Where a basin mixer meets the bench, a visible foot has to spread the clamping force and keep splashes out of the hole.

- Bench: 35 mm hole, possibly with a slightly rough edge.
- Column above: tube, 40 mm outside and 37 mm inside, standing on this part.
- A round plug of 36.9 mm projects 4 mm below the column's foot and must centre the part without touching the bench. It carries an O-ring of 1.5 mm cord, in a groove with a 34.6 mm root, 2 mm below the column's foot.
- Stock O-ring for the bench: 41 mm bore, 2.5 mm cord.
- Clamping force through the column: 6 kN.
- Width at most 60 mm; brushed gold finish; wet surroundings.
- Yearly number: 20,000.

Force and sealing compete for the same narrow ring. I turn the flange from 304 hollow bar, 52 mm wide and 4.5 mm thick, so the plug ends 0.5 mm above the bench and all the clamping force goes through the flange.

The bore is 37 mm. At its top a lead-in, 0.5 mm deep, guides the plug's O-ring as the flange is pushed on from below.

A groove from 41.6 to 48 mm in diameter is turned in the underside. It is 2 mm deep, so the 2.5 mm cord is squeezed by 20% when the metal touches the bench. Inside it, a land from 37 to 41.6 mm lies straight under the column's wall. Without that land, the clamping force would bend the 2.5 mm web over the groove.

The outer edges have 0.3 mm chamfers. The flange is brushed and coated gold.

CAD program (CadQuery, mm):

```python
"""Flange. Its underside, on the bench, is at z = 0; the column's foot is at z = 4.5."""

import cadquery as cq

EDGE = 0.3  # broken edges
COLUMN_BORE = 37
FLANGE_D, FLANGE_H = 52, 4.5
BED_BORE, BED_D, BED_H = 41.6, 48, 2  # groove for the bench O-ring; the land inside it carries the column
FLANGE_LEAD = 0.5

flange = (
    cq.Workplane("XY")
    .circle(FLANGE_D / 2)
    .extrude(FLANGE_H)
    .edges("%CIRCLE")
    .chamfer(EDGE)
    .faces(">Z")
    .workplane()
    .hole(COLUMN_BORE)
)

lead = cq.Solid.makeCone(
    COLUMN_BORE / 2,
    COLUMN_BORE / 2 + EDGE,
    FLANGE_LEAD,
    pnt=cq.Vector(0, 0, FLANGE_H - FLANGE_LEAD),
)
bed = cq.Workplane("XY").circle(BED_D / 2).circle(BED_BORE / 2).extrude(BED_H)

result = flange.cut(cq.Workplane(obj=lead)).cut(bed)
```
